The upright of a swivelling syringe tower joins its foot and head plates. Datum: the tower's axis at the foot's top; x toward the needle, y left, z up, mm. The head's underside is at z 265.5.

- Both plates have 4.5 screw holes at (9, ±26) and 3 mm dowel holes at (17.5, ±26).
- NEMA 17 motor: shaft forward at z 95.5, face at x 18; its belt runs at x 34.
- Belt idler: M3 screw at z 251.5, adjustable 4 down and 2 up.
- A cable coil round the axis, up to radius 21, reaches z 67. It must stay behind the front face.
- Two cable passages, 11 x 7, at y ±15.5, z 235.5.
- Covers bear at y ±30, with 7 mm pegs at x 12, z 21.5 and an M4 bolt across at x 12, z 226.5.
- M3 threads at the back: y ±26, z 215.5; y -26, z 168.5 and 179.5. One on the right: x 10, z 92.5.

The needle, at x 100, is pushed up by 20 N. We build 800 towers a year.

A constant section with fittings on every side suits an extruded channel. The die is cheap, and each piece is sawn to length and then milled and drilled from its faces. 6063 extrudes cleanly and anodises well.

The channel is 60 mm wide and 20 mm deep, open to the back. Its flanges are 8 mm thick, so the M4 threads and dowels go straight into their ends with 2 mm of metal beside each thread, and no brackets are needed. The 4 mm web carries the motor behind it and the belt in front.

The coil swells past the web's rear face at x 18 but not past its front at x 22. A window, 30 x 62 mm with 6 mm corners, makes room for it.

At that window 20 N on an 87 mm lever gives only about 1.5 MPa. The idler's screw has 6 mm of travel in its slot, which covers its whole adjustment.

The model, in CadQuery:

```python
"""Spine. Heights here are 103.5 more than in the brief: the foot's top is at z 103.5. x and y are the same."""

import math
import cadquery as cq

BOARD_THREAD = 8
PRESS = 0.02
LEAD_IN = 0.4
NEMA17_HOLES = 31
MOTOR_PILOT = 22
PILOT_SLOT = MOTOR_PILOT + 0.2
NECK_TOP = 95.5
SHELL_SCREWS = [(12, 330)]
SHELL_PEG = (12, 125)
PEG_HOLE = 7.2
PLATE_T, HEAD_Z = 8, 369
SPINE_Z = NECK_TOP + PLATE_T
SPINE_X, SPINE_BACK, SPINE_WEB, SPINE_Y, SPINE_FLANGE = 22, 2, 4, 30, 8
SPINE_SCREWS, SPINE_DOWELS = [(9, -26), (9, 26)], [(17.5, -26), (17.5, 26)]
FRAME_THREAD, DOWEL_HOLE = 10, 7
COIL_WINDOW, COIL_WINDOW_SIZE, COIL_WINDOW_R = (0, 141), (30, 62), 6  # in the web; with the sled down, a key reaches the syringe holder's screws through it
SLED_MOTOR_Z = 199
SLED_IDLER_Z = 355
IDLER_RANGE = (-4, 2)
FLANGE_MID = SPINE_Y - SPINE_FLANGE / 2
EYE_Z = 192
EYE_H = 8
EYE_SCREW = (10, EYE_Z + EYE_H / 2)
CABLE_CLIPS = [((-FLANGE_MID, 272), -1), ((-FLANGE_MID, 283), 1)]  # a P-clip's screw, and the side on which its loop lies
CABLE_SLOT_SIZE = (4, 7)
SPINE_SLOTS = [(-15.5, 339), (15.5, 339)]  # for the flat cable and for the lead of the sled's home sensor
TOWER_BOARD_AT = (SPINE_Y, 300)
TOWER_HOLES = [(SPINE_Y + way * FLANGE_MID, 19) for way in (-1, 1)]
PITCH = {3: 0.5, 4: 0.7}
CLEAR = {3: 3.4, 4: 4.5}


def level(z):
    return cq.Workplane("XY", origin=(0, 0, z))


def front(x):
    """Sketch coordinates y, z; the normal is +x."""
    return cq.Workplane("YZ", origin=(x, 0, 0))


def side(y):
    """Sketch coordinates x, z; the normal is -y."""
    return cq.Workplane("XZ", origin=(0, y, 0))


def rounds(plane, points, d, amount):
    return plane.pushPoints(points).circle(d / 2).extrude(amount)


def tapped(body, plane, points, d, amount):
    """Blind threads, with the tap drill three pitches deeper."""
    drill = round(d - PITCH[d], 1)
    deep = amount + math.copysign(3 * PITCH[d], amount)
    return body.cut(rounds(plane(), points, d, amount)).cut(rounds(plane(), points, drill, deep))


def spine_section():
    inner, web = SPINE_Y - SPINE_FLANGE, SPINE_X - SPINE_WEB
    left = [(SPINE_X, SPINE_Y), (SPINE_BACK, SPINE_Y), (SPINE_BACK, inner), (web, inner)]
    return left + [(x, -y) for x, y in reversed(left)]


TOWER_BOARD_SCREWS = [(TOWER_BOARD_AT[0] - x, TOWER_BOARD_AT[1] + y) for x, y in TOWER_HOLES]
SPINE_TAPS = TOWER_BOARD_SCREWS + [at for at, _ in CABLE_CLIPS]

spine = level(SPINE_Z).polyline(spine_section()).close().extrude(HEAD_Z - SPINE_Z)

# peg and dowel holes, with lead-ins at their mouths
spine = (
    spine.cut(rounds(side(SPINE_Y), [SHELL_PEG], PEG_HOLE, 2 * SPINE_Y))
    .faces("<Y or >Y").edges("%CIRCLE").chamfer(LEAD_IN)
)
for z, way in ((SPINE_Z, 1), (HEAD_Z, -1)):
    spine = spine.cut(rounds(level(z), SPINE_DOWELS, 3 - PRESS, DOWEL_HOLE * way))
spine = spine.faces("<Z or >Z").edges("%CIRCLE").chamfer(LEAD_IN + PRESS / 2)

# the web: motor, window, idler and cables
motor = (
    cq.Workplane("YZ", origin=(SPINE_X, 0, SLED_MOTOR_Z))
    .circle(PILOT_SLOT / 2)
    .rarray(NEMA17_HOLES, NEMA17_HOLES, 2, 2)
    .circle(CLEAR[3] / 2)
    .extrude(-SPINE_WEB)
)
window = (
    front(SPINE_X)
    .pushPoints([COIL_WINDOW])
    .rect(*COIL_WINDOW_SIZE)
    .extrude(-SPINE_WEB)
    .edges("|X")
    .fillet(COIL_WINDOW_R)
)
idler_slot = (
    front(SPINE_X)
    .pushPoints([(0, SLED_IDLER_Z + sum(IDLER_RANGE) / 2)])
    .slot2D(IDLER_RANGE[1] - IDLER_RANGE[0] + CLEAR[3], CLEAR[3], 90)
    .extrude(-SPINE_WEB)
)
cable_slots = (
    front(SPINE_X)
    .pushPoints(SPINE_SLOTS)
    .slot2D(sum(CABLE_SLOT_SIZE), CABLE_SLOT_SIZE[1])
    .extrude(-SPINE_WEB)
)
spine = spine.cut(motor).cut(window).cut(idler_slot).cut(cable_slots)

# screws
spine = tapped(spine, lambda: front(SPINE_BACK), SPINE_TAPS, 3, BOARD_THREAD)
spine = spine.cut(rounds(side(-SPINE_Y), [EYE_SCREW], 3, -SPINE_FLANGE))
spine = spine.cut(rounds(side(SPINE_Y), SHELL_SCREWS, CLEAR[4], 2 * SPINE_Y))
for z, way in ((SPINE_Z, 1), (HEAD_Z, -1)):
    spine = tapped(spine, lambda: level(z), SPINE_SCREWS, 4, FRAME_THREAD * way)

result = spine
```
